Carries the front wheel of a robotic mower in its fork.

- Fork: two plastic legs with 8.1 mm holes. Their outer faces are 44.0 mm apart at the axle and 44.2 mm apart 6 mm higher.
- Wheel: two 608 bearings with 8 mm bores, centred 11.5 mm each side of the middle. The inner rings stand still on the axle. Between each bearing and its leg sits a push-fit nylon spacer, 3 mm wide, with a 7.92 mm bore.
- The axle must slide through bearings and fork by hand, and come out again when a bearing is changed.
- It must not work its way out sideways.
- Load: 100 N in knocks, shared by the two bearings. The legs carry it 20 mm from the middle.
- Wet grass and fertiliser, with no upkeep.
- 40,000 a year.

Strength hardly matters here. Each bearing brings 50 N, 8.5 mm inside the leg, so the moment is 425 N mm and the stress in an 8 mm pin about 9 MPa. Fit, corrosion and price decide.

I head the pin from 304 stainless wire, which wastes almost no metal at this volume. The head is 12 mm across and 2 mm thick and bears on one leg. Near the other end a rolled groove, 7 mm in diameter and 0.95 mm wide, takes a standard E-clip that a screwdriver removes.

From head to groove measure 44.4 mm, which leaves 0.2 mm of play where the fork is widest under the head. The legs are never pinched.

Headed wire isn't accurate enough for a bearing bore, so the shank is ground to 7.98 mm. That slides through bearings and fork by hand, and grips lightly in the spacers. The tip is chamfered to find the holes.

The model, in FreeCAD:

```python
"""Caster axle. The origin is under the head, not at the wheel's middle; z runs along the shank to the groove."""

import FreeCAD as App
import Part
from FreeCAD import Vector

FORK_OUT = 22


def turned(profile):
    """A profile of (r, z) revolved about the z axis."""
    points = [Vector(x, 0, z) for x, z in profile]
    face = Part.Face(Part.makePolygon(points + points[:1]))
    return face.revolve(Vector(0, 0, 0), Vector(0, 0, 1), 360)


PIN_D = 8
PIN_HEAD = (12, 2)
GROOVE = (7, 0.95)
AXLE_D = PIN_D - 0.02
AXLE_L = 2 * FORK_OUT + 0.4
d = AXLE_D
length = AXLE_L

(head, high), (groove, wide), r = PIN_HEAD, GROOVE, d / 2
pin = turned([(0, -high), (head / 2 - 0.4, -high), (head / 2, 0.4 - high), (head / 2, 0), (r, 0), (r, length), (groove / 2, length), (groove / 2, length + wide),
              (r, length + wide), (r, length + 2.8), (r - 0.6, length + 3.4), (0, length + 3.4)])

result = pin
Part.show(result)
```
